A robot's wheel leg changes here from an open-backed channel, which houses the drive, to the square tube that carries it. Measured back from the channel's front face, the channel below has a 5 mm web at 0 to 5 mm and is 197 mm wide, a 5 mm cross rib stands under the part at 60 to 65 mm, and the 60 × 60 × 4 mm tube on top is centred at 35 mm; a sheet cover encloses the part with 197 mm between its sides and its back at 118.5 mm. The tube brings 680 N m of sideways bending, a cable with a plug of 27 mm diameter passes down through it, everything is welded, mud and rain reach the joint, and the yearly need is 40.

The bending arrives as a push and a pull in two walls of the tube: 680 N m / 56 mm = 12.1 kN. The rear wall stands over the rib and passes its force straight on. The front wall's middle lies 4.5 mm behind the middle of the channel's web, so the plate has to bridge that step.

Over the tube's 60 mm width a 6 mm plate has 360 mm³, and 12.1 kN × 4.5 mm gives 151 MPa. S355 takes that with a factor of two.

- **Process:** a flat laser-cut plate, welded to channel, rib and tube.
- **Outline:** 118 × 196 mm, which covers the drive's space and leaves the cover 0.5 mm at the sides and back. The front corners have a 10 mm radius, like the channel's bends. At the two rear corners that radius would leave a gap of about 4 mm, which lets mud and rain in to the drive. These two have a 2 mm radius, which keeps the gap under 1 mm.
- **Hole:** 50 mm, under the tube's 52 mm opening. The plug passes easily, and the tube's walls stay fully supported.

CAD program (CadQuery, mm):

```python
"""Leg top."""

import cadquery as cq

LEG_FACE = -85
LEG_BACK = -205
LEG_W = 200
LEG_T = 5
LEG_TOP_T = 6
COVER_T = 1.5
UPRIGHT_X = -120
REAR_R = 2  # small, so that the plate fills the cover's corners

t = LEG_TOP_T
hole = 50

depth = LEG_FACE - LEG_BACK - COVER_T - 0.5
result = (
    cq.Workplane("XY")
    .center(-depth / 2, 0)
    .rect(depth, LEG_W - 2 * COVER_T - 1)
    .extrude(t)
    .edges("|Z and >X")
    .fillet(2 * LEG_T)  # like the channel's bends
    .edges("|Z and <X")
    .fillet(REAR_R)
    .cut(cq.Workplane("XY").center(UPRIGHT_X - LEG_FACE, 0).circle(hole / 2).extrude(t))
)
```
